One body must tie a wafer grinder's index table, wheel columns and gauge together, so that 300 N lifting each wheel leaves thickness within 3 µm. From the table's axis (x right, y back) it carries a bearing of 574 mm bore, screwed on a 608 mm circle, through which 550 mm wide drives are lowered; two columns at x ±182, bolted at y 468 and 845; a gauge pillar, bolted at y 405 and 428; pan posts at ±395/-370 and ±430/150; and, at radius 420, a pin guide at 330° and a 98 mm reducer seat at 50.5°, flanged from below. M8 threads also hold a gear cover at x -419, y ±75, a guard from below on a 622 mm circle, and earth studs at 0/860 and -450/540. It rests 95 mm below its top on six pads at x ±441, y -330, 250 and 820, with a wall at x 484; a deck opening 120 mm down spans x ±388, y -330 to 868; the machine may weigh 2.6 t; 30 are built yearly.

Stiffness between table and columns matters most here, and depth buys it cheapest. The bed therefore has a belly that hangs through the deck opening to 255 mm below the top plane, while the wings over the six supports stay shallow.

Cast solid, this outline would weigh 0.25 m³ x 7200 = 1.8 t, over two thirds of what the machine may weigh. I hollow it from below into cells, with ribs mostly 18 to 22 mm thick under a 37 mm top. A round wall, 600 mm inside and 644 mm outside, stands under the bearing's screw circle. The 556 mm bore lets the 550 mm drives through, and a 573.8 mm register centres the bearing.

GJL-300 damps vibration and fills such ribs well. At 30 a year foam patterns in sand avoid a permanent pattern and core boxes. The casting is stress relieved before milling, so that it keeps its shape. Seats on top stand 5 mm proud, so the rest of the top stays as cast.

CAD program (FreeCAD, mm):

```python
"""Bed. x and y run from the table's axis, and z from the floor: the top plane lies at z 800."""

import math
import FreeCAD as App
import Part
from FreeCAD import Vector

CLEAR = {3: 3.4, 4: 4.5, 5: 5.5, 6: 6.6, 8: 9, 10: 11, 12: 13.5, 16: 17.5}
SINK = {5: 10, 6: 11, 8: 14, 10: 17.5, 12: 20, 16: 26}
WIDTH = 1480
HALF_W = WIDTH / 2
FOOT_INSET = 100
POST_X = HALF_W - FOOT_INSET
FRONT_X = -199
TABLE_X = FRONT_X
BED_Z, BED_FOOT_Z, BED_BELLY_Z, BED_TOP, BED_RELIEF = 800, 705, 545, 42, 5
BED_HALF, BED_FRONT, BED_BACK, BED_PAD_W, BED_PAD_L = 480, -400, 890, 69.85, 100
BELLY_HALF, BELLY_FRONT, BELLY_BACK = 380, -322, 860
BED_BOLT_X, BED_BOLT_Y = POST_X + TABLE_X, (-330, 250, 820)
RING_BORE = 574
RING_SPLIT = 644
RING_INNER_PCD = 608
BED_BORE, RING_REGISTER, RING_SPIGOT, BED_BOLT_Z, REDUCER_WAY, CAST_FILLET = 556, RING_BORE - 0.2, 6, 775, 98, 8
DEEP = {3: 10, 4: 10, 5: 14, 6: 15, 8: 22, 10: 25, 12: 30, 16: 33, 20: 45}  # blind tapped holes
MODULE = 4
GEAR_TEETH = 189
PINION_TEETH = 21
PINION_ANGLE = 26.5 * 360 / GEAR_TEETH
PINION_R = MODULE * (GEAR_TEETH + PINION_TEETH) / 2
SEAT_Z = BED_Z - BED_TOP - BED_RELIEF
SEAT_D = 138
SEAT_PCD = 120
PIN_ANGLE = 330
GUIDE_R = 390
GUIDE_L = 60
BELLY_GUARD_PCD = 622
GEAR_GUARD_R = 387
GEAR_COVER_R = GEAR_GUARD_R + 4
CHUCK_R = 210
STATIONS = (-90, 30, 150)
SEGMENT_R = 123
HEAD_X = CHUCK_R * math.cos(math.radians(STATIONS[1]))
STATION_Y = CHUCK_R * math.sin(math.radians(STATIONS[1]))
HEAD_Y = STATION_Y + SEGMENT_R
SLIDE_BACK = 222
BLOCK_H = 45
WAY_Y = SLIDE_BACK + BLOCK_H
COLUMN_BACK = 590


def circle(pcd, count, start=0.0):
    """Points evenly spaced on a pitch circle."""
    return [polar(pcd / 2, start + 360 * k / count) for k in range(count)]


def polar(radius, angle):
    return (radius * math.cos(math.radians(angle)), radius * math.sin(math.radians(angle)))


def grid(us, vs):
    return [(u, v) for u in us for v in vs]


def corners(u, v):
    return grid((-u, u), (-v, v))


def about(centres, points):
    return [(cu + u, cv + v) for cu, cv in centres for u, v in points]


BED_BOLTS = grid((-BED_BOLT_X, BED_BOLT_X), BED_BOLT_Y)
BED_EYES = grid((-BED_BOLT_X, BED_BOLT_X), (-285, 770))
PAN_POSTS = [(-395, -370), (395, -370), (-430, 150), (430, 150)]
RING_SCREWS = circle(RING_INNER_PCD, 12)
SEAT_SCREWS = circle(SEAT_PCD, 4)
GEAR_COVER_SCREWS = grid((-GEAR_COVER_R - 28,), (-75, 75))
BED_EARTHS = [(0, 860), (-450, 540)]
GUIDE_SCREWS = corners(17, 34)
COLUMN_BOLTS = grid((-110, 0, 110), (WAY_Y - 27, COLUMN_BACK + 27))
COLUMN_DOWELS = [(-55, WAY_Y - 27), (55, COLUMN_BACK + 27)]
GAUGE_FOOT_SCREWS = grid((-58, 58), (405, 428))
ORIGIN = ((0, 0),)
LEVEL = App.Placement()


def level(x, y, angle=0.0):
    """A level plane, shifted and turned."""
    return App.Placement(Vector(x, y, 0), App.Rotation(Vector(0, 0, 1), angle))


def edges_at(shape, z):
    """The level edges at a height."""
    return [e for e in shape.Edges if abs(e.CenterOfMass.z - z) < 0.01]


def pad(w, h, r, z0, z1, at=ORIGIN, plane=LEVEL):
    """Blocks with rounded upright corners."""
    pads = []
    for x, y in at:
        block = Part.makeBox(w, h, z1 - z0, Vector(x - w / 2, y - h / 2, z0))
        block = block.makeFillet(r, edges_at(block, (z0 + z1) / 2))
        pads.append(block.transformed(plane.toMatrix()))
    return pads


def cylinders(d, z0, z1, at=ORIGIN, plane=LEVEL):
    """Upright cylinders, for bosses and holes."""
    return [Part.makeCylinder(d / 2, z1 - z0, plane.multVec(Vector(x, y, z0))) for x, y in at]


def counterbores(size, mouth, seat, end, at):
    """Holes for cap screws whose heads bear at seat."""
    return cylinders(SINK[size], seat, mouth, at) + cylinders(CLEAR[size], end, seat, at)


def turned(*profile):
    """Revolves a closed profile of (diameter, z) about z."""
    points = [Vector(d / 2, 0, z) for d, z in profile]
    section = Part.Face(Part.makePolygon(points + points[:1]))
    return section.revolve(Vector(0, 0, 0), Vector(0, 0, 1), 360)


PINION_AT, BELLY_GUARD_SCREWS = polar(PINION_R, PINION_ANGLE), circle(BELLY_GUARD_PCD, 6, 30)
GUIDE_AT = polar(GUIDE_R + GUIDE_L / 2, PIN_ANGLE)
SEAT_PLANE, GUIDE_PLANE, HEADS_AT = level(*PINION_AT, PINION_ANGLE), level(*GUIDE_AT, PIN_ANGLE), grid((-HEAD_X, HEAD_X), (HEAD_Y,))
BED_THREADS = [(20, BED_EYES, LEVEL), (16, about(HEADS_AT, COLUMN_BOLTS), LEVEL), (12, RING_SCREWS, LEVEL),
               (10, PAN_POSTS + GAUGE_FOOT_SCREWS, LEVEL), (10, GUIDE_SCREWS, GUIDE_PLANE), (8, GEAR_COVER_SCREWS + BED_EARTHS, LEVEL)]
BED_CELLS = ((-300, -130, (276,)), (-110, 150, (276,)), (170, 480, (276,)), (340, 480, (91,)), (500, 660, (91, 276)), (680, 826, (91, 276)))  # from y, to y, at x


def bed_casting(stock=0.0):
    """With so much stock on its pads."""
    cast_top, under, wing = BED_Z - BED_RELIEF, BED_Z - BED_TOP, BED_FOOT_Z + 2 * BED_RELIEF
    plate = pad(2 * BED_HALF, BED_BACK - BED_FRONT, 30, wing, cast_top, [(0, (BED_BACK + BED_FRONT) / 2)])[0]
    belly = pad(2 * BELLY_HALF, BELLY_BACK - BELLY_FRONT, 30, BED_BELLY_Z, wing, [(0, (BELLY_BACK + BELLY_FRONT) / 2)])[0]
    bed = plate.fuse(belly).removeSplitter()
    # where the belly meets the wings
    inner = [e for e in edges_at(bed, wing)
             if abs(e.CenterOfMass.x) < BELLY_HALF + 1 and BELLY_FRONT - 1 < e.CenterOfMass.y < BELLY_BACK + 1]
    bed = bed.makeFillet(CAST_FILLET - 2, edges_at(bed, BED_BELLY_Z) + inner + edges_at(bed, cast_top))

    cells = []  # between the ribs, open below
    for y0, y1, across in BED_CELLS:
        cells += pad(164, y1 - y0, 15, BED_BELLY_Z, under, [(side * x, (y0 + y1) / 2) for x in across for side in (-1, 1)])
    for y0, y1 in ((-140, 120), (300, 510), (530, 730)):
        cells += pad(64, y1 - y0, 15, wing, under, grid((-426, 426), ((y0 + y1) / 2,)))
    cells += pad(350, 44, 15, wing, under, grid((-185, 185), (BED_FRONT + 44,)))
    cells = [cell.makeFillet(CAST_FILLET, edges_at(cell, under)) for cell in cells]
    ring = cylinders(RING_SPLIT, BED_BELLY_Z, BED_Z)[0]
    bed = bed.cut(Part.makeCompound(cells).cut(ring))

    pads = cylinders(RING_SPLIT - 2, cast_top, BED_Z + stock)  # machined pads
    pads += cylinders(RING_REGISTER + 2 * stock, BED_Z, BED_Z + RING_SPIGOT + stock)  # centres the table's bearing
    pads += pad(720, 490, 10, cast_top, BED_Z + stock, [(0, 630)])
    pads += cylinders(SEAT_D, SEAT_Z - stock, under + BED_RELIEF, plane=SEAT_PLANE)
    pads += pad(GUIDE_L + 4, 96, 6, cast_top, BED_Z + stock, plane=GUIDE_PLANE)
    pads += cylinders(40, cast_top, BED_Z + stock, PAN_POSTS + BED_EYES + BED_BOLTS + GEAR_COVER_SCREWS + BED_EARTHS[1:])
    pads += pad(BED_PAD_W - 4, BED_PAD_L - 10, 8, BED_FOOT_Z - stock, wing, BED_BOLTS)
    bed = bed.multiFuse(pads).removeSplitter()

    bed = bed.cut(turned((0, BED_BELLY_Z), (RING_SPLIT - 44, BED_BELLY_Z), (RING_SPLIT - 44, under - 50), (BED_BORE, under - 15), (BED_BORE, BED_Z + 20), (0, BED_Z + 20)))
    bed = bed.cut(cylinders(REDUCER_WAY - 2 * stock, under - 20, BED_Z + stock, plane=SEAT_PLANE)[0])
    for y in (580, 755):  # core holes
        bed = bed.cut(Part.makeCylinder(70 / 2, 2 * BELLY_HALF, Vector(-BELLY_HALF, y, 630), Vector(1, 0, 0)))
    return bed


holes = counterbores(16, BED_Z, BED_BOLT_Z, BED_FOOT_Z, BED_BOLTS)
for size, points, plane in BED_THREADS:
    holes += cylinders(size, BED_Z - DEEP[size], BED_Z, points, plane)
holes += cylinders(10, BED_Z - DEEP[10], BED_Z, about(HEADS_AT, COLUMN_DOWELS))
holes += cylinders(8, BED_BELLY_Z, BED_BELLY_Z + DEEP[8], BELLY_GUARD_SCREWS)
holes += cylinders(8, SEAT_Z, SEAT_Z + DEEP[8], SEAT_SCREWS, SEAT_PLANE)

result = bed_casting().cut(holes)
Part.show(result)
```
